For a humanoid's foot we need the piece between the ankle joint and the force sensor. The datum is the ankle centre, x forward, z up.

The sensor is 70 mm across, its top at z = -47, with four M5 threads at x = ±8, y = ±24. The ankle's cross is 28 mm long in x, plus a 0.9 mm bush flange at each end, and the foot rolls ±30 degrees on an 8 mm pin along x through it. The pin is a shoulder screw with a 40 mm shoulder and an M6 end, put in from the front. The shank's fork straddles the cross from y = ±19 to ±27 and reaches 13 mm below the axis. Two drives pull and push on M8 ball studs that screw in from both sides at x = -50, z = 0, with shoulders at y = ±14. Each gives up to 1500 N, nearly vertical, at every step.

120 a year, indoors.

Three loads meet here: pin, heel lever and sensor. I mill the part from one block of 7075-T6 and anodise it.

The base is a 14 mm plate on the sensor, its top at z = -33. Its M5 x 25 screws reach 11 mm into the sensor. When the foot rolls 30 degrees, the shank's fork comes down to about z = -25, so it stays clear, also of the screws' heads, which end at z = -28. Two cheeks, 28 mm wide, stand 30 mm apart, which leaves 1 mm at each end of the cross for the bush flanges. The front one is 10 mm thick and bored for the pin; the rear one is tapped M6 for its end.

The rear cheek runs on backward into the heel lever, so the drives' force goes straight down into the plate. At its foot it is 19 x 28 mm. Both drives at peak bend it by 3000 × 25.5 = 76 500 N mm, and 76 500 / (28 × 19² / 6) = 45 MPa, low enough for a load that comes back at every step.

The plate in front of that cheek sets the thickness. When both drives pull the heel up, its underside is stretched, most of all at the rear screw holes: it bends there by up to 3000 × 42 = 126 000 N mm. In an 8 mm plate that would make 126 000 / ((62 - 2 × 5.5) × 8² / 6) = 232 MPa. The edges of the holes about double this, to some 460 MPa at every step, where 7075-T6 lasts at about 250 MPa, and at less once anodised. With 14 mm it is 126 000 / ((62 - 2 × 5.5) × 14² / 6) = 76 MPa, or some 150 MPa at the edges of the holes. Both cheeks have a 5 mm radius at their inner foot, which is stretched when the drives push the heel down.

CAD program (CadQuery, mm):

```python
"""Ankle bracket. z = 0 is the ankle. The fork for the cross; its rear cheek runs on into the heel lever."""

import math
import cadquery as cq

ANKLE_Z = 80
PITCH = {2: 0.4, 2.5: 0.45, 3: 0.5, 4: 0.7, 5: 0.8, 6: 1, 8: 1.25}  # ISO 261 coarse
CLEAR = {2: 2.2, 2.5: 2.7, 3: 3.4, 4: 4.5, 5: 5.5, 6: 6.6}  # ISO 273
CROSS_L = 28
PIVOT_D = 8
PIVOT_THREAD = 6
PIVOT_LONG = 40
STUD_REACH = 16
JOINT_THREAD = 8
HEEL_LEVER = 50
HEEL_R = 9
ANKLE_DRIVE_Y = 30
FOOT_PLATE_T, SOLE_T, FOOT_SENSOR = 8, 5, (70, 20)
FOOT_SENSOR_SCREWS = [(a, b) for a in (-8, 8) for b in (-24, 24)]
BASE_T, CHEEK_FILLET = 14, 5  # the plate on the sensor and the cheeks' inner feet, which bend at every step


def heel_tangent(x, z, side):
    """The point where a line from (x, z) touches the round heel end; side is 1 for the upper line, -1 for the lower."""
    dx, dz = x + HEEL_LEVER, z
    angle = math.atan2(dz, dx) + side * math.acos(HEEL_R / math.hypot(dx, dz))
    return (-HEEL_LEVER + HEEL_R * math.cos(angle), HEEL_R * math.sin(angle))


ANKLE_BASE_Z = SOLE_T + FOOT_PLATE_T + FOOT_SENSOR[1] - ANKLE_Z

fork, half, top = CROSS_L / 2 + 1, ANKLE_DRIVE_Y - STUD_REACH, ANKLE_BASE_Z + BASE_T

base = (
    cq.Workplane("XY", origin=(-34, 0, ANKLE_BASE_Z))
    .box(PIVOT_LONG - fork + 34, 62, BASE_T, centered=(False, True, False))
    .edges("|Z")
    .fillet(10)
)
front_cheek = (
    cq.Workplane("XY", origin=(fork, 0, top))
    .box(PIVOT_LONG - 2 * fork, 2 * half, 10 - top, centered=(False, True, False))
    .edges(">X and >Z")
    .fillet(3)
)
rear_cheek = (
    cq.Workplane("XZ")
    .moveTo(-fork, top)
    .lineTo(-fork, 10)
    .lineTo(*heel_tangent(-fork, 10, 1))
    .threePointArc((-HEEL_LEVER - HEEL_R, 0), heel_tangent(-34, top, -1))
    .lineTo(-34, top)
    .close()
    .extrude(half, both=True)
)
feet = cq.Workplane("XY", origin=(0, 0, top)).box(2 * fork, 2 * half, CHEEK_FILLET, centered=(True, True, False))
gap = (
    cq.Workplane("XY", origin=(0, 0, top))
    .box(2 * fork, 2 * half, 20 - top, centered=(True, True, False))
    .edges("|Y")
    .fillet(CHEEK_FILLET)
)

pivot = cq.Workplane("YZ").circle(PIVOT_D / 2).extrude(PIVOT_LONG)
# Blind thread, with the core hole three pitches deeper.
thread = cq.Workplane("YZ", origin=(-fork, 0, 0)).circle(PIVOT_THREAD / 2).extrude(-12)
core = (
    cq.Workplane("YZ", origin=(-fork, 0, 0))
    .circle((PIVOT_THREAD - PITCH[PIVOT_THREAD]) / 2)
    .extrude(-(12 + 3 * PITCH[PIVOT_THREAD]))
)
heel_joint = cq.Workplane("XZ", origin=(-HEEL_LEVER, 0, 0)).circle(JOINT_THREAD / 2).extrude(half, both=True)
sensor_screws = (
    cq.Workplane("XY", origin=(0, 0, top))
    .pushPoints(FOOT_SENSOR_SCREWS)
    .circle(CLEAR[5] / 2)
    .extrude(-BASE_T)
)

result = (
    base.union(front_cheek)
    .union(rear_cheek)
    .union(feet)
    .cut(gap)  # leaves the radius at each cheek's inner foot
    .cut(pivot)
    .cut(thread)
    .cut(core)
    .cut(heel_joint)
    .cut(sensor_screws)
)
```
